- Hinged cover of a classroom robot; it carries the circuit board and lets a plug-in card through.
- Datum: hinge axis. u runs up the cover, v outward, x from the middle; mm.
- Side walls: x 36.5 to 39.5 each side, upper edges at v -1.5 from u 4 to 60. Each has a 3.2 mm eye at the hinge, a 3.8 mm fork at u 65 and, above it, a groove in the inner face at v 0.
- Wall lugs, x 33.5 to 36.5, with faces near u 10, v -5, must stop it 52° open.
- Board behind it: 1.6 thick, 3 mm push rivets at x ±31.1, u 34.4 and 57.4, total grip 4.1 to 5.
- Through it: socket 56.2 wide, u 17.6 to 26.7, its soldered tails down to u 14.4; 51.6 wide card above, to u 61; switch 3.6 × 8.6 at x 31.5, u 25.3; the board's solder joints, within x ±27.5, u 27 to 58.
- 30 N down the slope at the socket; 10 N on the open edge.
- Yearly need: 5,000.

The rivets' grip sets the thickness: 3 mm with the 1.6 mm board makes 4.6.

I mould the panel in ABS and part the mould at mid-thickness, through the hinge pins. Pins, latch pegs and nibs then lie on the parting line and need no slides.

The pins are 2.9 mm thick and end 0.3 mm short of the walls' outer faces. Each latch peg has an 8 mm head outside the wall, which keeps the walls from spreading. A nib beside it overlaps the wall by 0.4 mm and clicks into the groove.

The window is 56.6 mm wide at the card. Beside the socket it widens to 68.8 mm, which makes room for the switch.

Under each leg a heel reaches 12 mm below the hinge and meets the lug. The 10 N push then bends the 5.1 mm rails beside the socket: 10 × 62 / 2 = 310 N·mm each. Plain 3 mm rails would reach about 41 MPa, and ABS yields near 40 MPa. A step on the outer face therefore makes each rail 4.5 mm thick from u 7 to 33, clear of the rivets. The step is 3.9 mm wide, which leaves the rail's edges round. Counting that width alone, 310 / (3.9 × 4.5² / 6) makes about 24 MPa. The open cover still needs testing.

The model, in build123d:

```python
"""Top panel. The hinge is the x axis; the mould parts at z = 0, through the pins."""

from build123d import *

WALL = 3  # this cover and the side walls
DRAFT = 1
EDGE = 0.4  # radius of the edges that a hand meets
PLAY = 0.2  # between mouldings
INNER = 36.5  # from the middle to a side panel's inner face
OUTER = INNER + WALL
PIN_D = 3
HEEL_L, HEEL_T, HEEL_TOE, HEEL_KNEE, HEEL_ROOT = 12, 2, 1.6, (3.6, -7), 8  # a heel under each leg, which stops the open lid
LID_HALF, LID_TOP = INNER - PLAY, 75.2
SHOULDER = (6.4, 57.2)
LEG_ROOT, LEG_TIP, LEG_END = 31, 33, -2
LATCH_U, LATCH_NECK, LATCH_HEAD, LATCH_OUT = 65, 3.6, 8, 2.5
NIB = 0.4  # how far each side panel springs out to let the lid's nib pass
WINDOW_HALF, WINDOW = 28.3, (14.2, 65.5)
BAY_HALF, BAY = 34.4, (11, 30.8)
STEP, STEP_H, STEP_IN = (7, 33), 1.5, 0.6  # a step on each rail beside the socket: its ends, its height, and how far it stays inside the rail's edges
BOARD_RIVETS = [(side * 31.1, u) for u in (34.4, 57.4) for side in (-1, 1)]
RIVET_HOLE = 3.1
HORN_T = 1.8


def rounded(*corners):
    """A polygon through (x, y) or (x, y, radius)."""
    with BuildSketch() as shape:
        Polygon(*[c[:2] for c in corners], align=None)
        for x, y, radius in (c for c in corners if len(c) == 3):
            fillet(shape.vertices().sort_by_distance((x, y, 0))[0], radius)
    face = shape.face()
    return face if face.normal_at().Z > 0 else -face


def both_sides(*corners):
    """The corners of a right half, followed by their mirror images."""
    return [*corners, *[(-c[0], *c[1:]) for c in reversed(corners)]]


def drafted(sketch, height, angle=DRAFT):
    """A sketch on z = 0 raised to that height, with all its sides leaning in."""
    with BuildPart() as body:
        extrude(sketch, height, dir=(0, 0, 1))
        draft(body.faces() - body.faces().filter_by(Plane.XY), Plane.XY, angle)
    return body.part


def hanging_rib(profile, thick):
    """A rib along x that hangs from z = 0, with draft on both flanks. The profile's y is its depth."""
    with BuildPart() as rib:
        extrude(Plane(origin=(0, 0, 0), x_dir=(1, 0, 0), z_dir=(0, 1, 0)) * profile, thick / 2, both=True)
        draft(rib.faces().filter_by(Plane.XZ), -Plane.XY, DRAFT / 2)
    return rib.part


head_x, neck = OUTER + NIB + PLAY, LATCH_NECK / 2
with BuildPart() as panel:
    with BuildSketch(mode=Mode.PRIVATE) as outline:
        add(rounded(*both_sides(
            (LEG_ROOT, SHOULDER[0]), (LEG_TIP, LEG_END, 0.6), (LID_HALF, LEG_END, 0.6), (LID_HALF, SHOULDER[0]), (OUTER, SHOULDER[0], 0.6),
            (OUTER, SHOULDER[1], 0.6), (LID_HALF, SHOULDER[1]), (LID_HALF, LATCH_U - neck), (head_x, LATCH_U - neck), (head_x, LATCH_U + neck),
            (LID_HALF, LATCH_U + neck), (LID_HALF, LID_TOP, 0.6))))
        for side in (-1, 1):  # mushroom heads of the latch pegs
            with BuildLine():
                low, high = LATCH_U - LATCH_HEAD / 2, LATCH_U + LATCH_HEAD / 2
                Polyline((side * (head_x + 1), low), (side * head_x, low), (side * head_x, high), (side * (head_x + 1), high))
                ThreePointArc((side * (head_x + 1), high), (side * (head_x + LATCH_OUT), LATCH_U), (side * (head_x + 1), low))
            make_face()
        # Window for the micro:bit, with a bay at each end of the socket
        add(rounded(*both_sides(
            (WINDOW_HALF - 0.6, WINDOW[0], 0.8), (WINDOW_HALF, BAY[0], 2), (BAY_HALF, BAY[0], 2), (BAY_HALF, BAY[1] - 0.6, 1.5),
            (WINDOW_HALF, BAY[1] + 0.6, 2), (WINDOW_HALF, WINDOW[1], 2.5))), mode=Mode.SUBTRACT)
    add(drafted(outline.sketch, WALL / 2))
    mirror(about=Plane.XY)
    fillet(panel.faces().sort_by(Axis.Z)[-1].edges(), EDGE)
    # A step stiffens each rail beside the socket against a push on the open cover
    for side in (-1, 1):
        with BuildSketch(Plane.XY.offset(WALL / 2)):
            with Locations((side * (BAY_HALF + OUTER) / 2, sum(STEP) / 2)):
                RectangleRounded(OUTER - BAY_HALF - 2 * STEP_IN, STEP[1] - STEP[0], 1)
        extrude(amount=STEP_H, taper=DRAFT)
    fillet(panel.edges().group_by(Axis.Z)[-1], EDGE)
    with Locations(*[Location((x, u, -WALL / 2), (180, 0, 0)) for x, u in BOARD_RIVETS]):
        CounterSinkHole(RIVET_HOLE / 2, RIVET_HOLE / 2 + 0.25, WALL, 90)
    # Nibs on the parting line, which click into the catches' grooves
    for side in (-1, 1):
        with BuildSketch(Plane.XZ.offset(-LATCH_U)):
            Polygon((side * (INNER + NIB), 0), (side * (LID_HALF - 0.1), side * (NIB + PLAY + 0.1)), (side * (LID_HALF - 0.1), -side * (NIB + PLAY + 0.1)), align=None)
        extrude(amount=LATCH_NECK / 2 + HORN_T, dir=(0, 1, 0))
    # A heel under each leg
    heel = [(LEG_END + 0.6, -WALL / 2), (LEG_END + 0.9, -HEEL_L), (HEEL_TOE, -HEEL_L), HEEL_KNEE, (HEEL_ROOT, -WALL / 2)]
    with Locations(*[Location((side * (LID_HALF - PLAY - HEEL_T / 2), 0, -WALL / 2), (0, 0, 90)) for side in (-1, 1)]):
        add(hanging_rib(rounded(*[(u, -WALL / 2 - v) for u, v in heel]), HEEL_T))
    # Hinge pins
    for side in (-1, 1):
        with BuildSketch(Plane.YZ.offset(side * (LID_HALF - 1))):
            Circle(PIN_D / 2 - 0.05)
        extrude(amount=side * (OUTER - LID_HALF + 0.7))
        chamfer(panel.edges().filter_by(GeomType.CIRCLE).sort_by_distance((side * OUTER, 0, 0))[0], 0.3)

result = panel.part
```
